Between a brush motor's acetal pinion (14 teeth) and the brush's acetal gear (28 teeth), both module 0.8 without profile shift, this gear bridges the gap in a straight line: 16.8 mm to the pinion and 22.4 mm to the brush gear. It spins at 1,200 rpm on a fixed 2 mm steel pin, between 5 mm thrust bosses 5.35 mm apart, in a case with 13 mm of radius round the pin. The brush takes 0.05 N m in normal work and 0.2 N m when hair jams it. The yearly need is 500,000.

The distances call for 28 teeth. The gear only carries the motion across: with any number of teeth the brush would turn at half the pinion's speed. Both neighbours are acetal. PA6 gives an unlike pair in each mesh and takes the shock of a jam.

At 0.2 N m a tooth carries 0.2 / 0.0112 = 18 N, or about 13 MPa over the 5 mm face. The two meshes push the same way, so the pin sees 36 N. The lead-in leaves 4.7 mm of the bore's length, and over 2 x 4.7 mm that is 3.8 MPa, and a quarter of it in normal work. There the bore rubs at 0.13 m/s, which makes 0.12 MPa m/s. Dry PA6 stands about 0.1, so the pin must be greased at assembly.

The bore is 2.15 mm and the end play 0.35 mm. A recess 2.9 mm deep leaves a 2.1 mm web, and 2 mm of rim under the teeth. The hub is 8.8 mm across, wider than the thrust bosses, so the gate's mark lies where nothing rubs.

The model, in CadQuery:

```python
"""Idler gear."""

from math import acos, cos, degrees, pi, radians, sin, tan
import cadquery as cq

LEAD_IN = 0.3
BACKLASH = 0.16
GEAR_HUB_R = 4.4
ROLLER_MODULE = 0.8
ROLLER_TEETH = (28, 28, 14)
DRIVE_GEARS = (4.3, 9.3)


def polar(r, angle):
    return r * cos(radians(angle)), r * sin(radians(angle))


def gear(module, teeth, z0, z1):
    """Involute teeth, 20 degrees, with a gap on +x."""
    pitch, angle = module * teeth / 2, radians(20)
    base, tip, root = pitch * cos(angle), pitch + module, pitch - module * 1.25
    involute = lambda a: tan(a) - a
    thick = module * (pi / 2 - BACKLASH / 2)
    half = lambda r: degrees(thick / 2 / pitch + involute(angle) - involute(acos(min(base / r, 1))))
    middle, step = (base + tip) / 2, 360 / teeth
    outline = cq.Workplane("XY", origin=(0, 0, z0)).moveTo(*polar(root, step / 2 - half(base)))
    for k in range(teeth):
        mid = (k + 0.5) * step
        outline = (
            outline
            .lineTo(*polar(base, mid - half(base)))
            .threePointArc(polar(middle, mid - half(middle)), polar(tip, mid - half(tip)))
            .lineTo(*polar(tip, mid + half(tip)))
            .threePointArc(polar(middle, mid + half(middle)), polar(base, mid + half(base)))
            .lineTo(*polar(root, mid + half(base)))
            .lineTo(*polar(root, mid + step - half(base)))
        )
    return outline.close().extrude(z1 - z0)


def web_recess(inner, outer, z0, z1):
    """Thins a gear between its hub and its rim."""
    return (
        cq.Workplane("XZ")
        .polyline([(inner, z0), (outer, z0), (outer - 0.1, z1), (inner + 0.1, z1)])
        .close()
        .revolve(360, (0, 0, 0), (0, 1, 0))
    )


result = (
    gear(ROLLER_MODULE, ROLLER_TEETH[1], *DRIVE_GEARS)
    .faces(">Z")
    .workplane(origin=(0, 0, 0))
    .hole(2.15)
    .faces("<Z")
    .edges(cq.selectors.NearestToPointSelector((0, 0, DRIVE_GEARS[0])))
    .chamfer(LEAD_IN)
    .cut(web_recess(GEAR_HUB_R, 8.2, DRIVE_GEARS[1], DRIVE_GEARS[0] + 2.1))
)
```
